People around a driverless vehicle read its state from lights at its four corners. This part closes one corner's light slot and spreads the light to both sides.

- Shell: 1.5 mm steel, corner radius 50 mm outside.
- The slot is 10.6 mm high and runs round the corner. Measured from where the curve begins, it goes on 52.3 mm along the end wall and 92.8 mm along the side wall. Its ends are rounded to 4.3 mm.
- The outer face must be flush with the shell, since racks pass close by.
- A self-adhesive LED strip, 8 mm high and 2.5 mm thick, is stuck to the inner face.
- Adhesive needs 0.3 mm at each end and 0.6 mm in height.
- No load but cleaning; indoors; 600 a year.

Opal acrylic passes and scatters the light, cuts cleanly on a laser and bends when warm. A mould for 600 simple strips a year isn't needed: I cut them flat and bend them hot over a former.

The slot less its adhesive gives the outline: 10 mm high, legs of 52 and 92.5 mm, ends rounded to 4 mm. The outer radius is 50 mm, to lie flush with the shell.

I make it 3 mm thick, twice the wall. That puts the LEDs 3 mm behind the visible face, which softens their dots, and brings the inner face 1.5 mm clear of the slot's edges. The LED strip then sticks to one smooth surface and needn't fit into the slot. The inside bend is 47 mm, gentle for this thickness.

The model, in build123d:

```python
"""Light diffuser."""

from build123d import *

WIDTH, LENGTH, CORNER_R = 540, 785, 50
LIGHT_H = 10
LIGHT_T = 3
LIGHT_END_R = 4
LIGHT_END_X = 168
LIGHT_END_Y = 250
inset = 0
t = LIGHT_T
h = LIGHT_H
end_r = LIGHT_END_R
shorter = 0

r = CORNER_R - inset - t / 2
end_leg, side_leg = WIDTH / 2 - CORNER_R - LIGHT_END_X - shorter, LENGTH / 2 - CORNER_R - LIGHT_END_Y - shorter
with BuildPart() as band:
    with BuildSketch():
        with BuildLine():
            FilletPolyline((-end_leg, r), (r, r), (r, -side_leg), radius=r)
        trace(line_width=t)
    extrude(amount=h / 2, both=True)
    fillet([e for e in band.edges().filter_by(GeomType.LINE) if abs(e.length - t) < 1e-4], end_r)

result = band.part
```
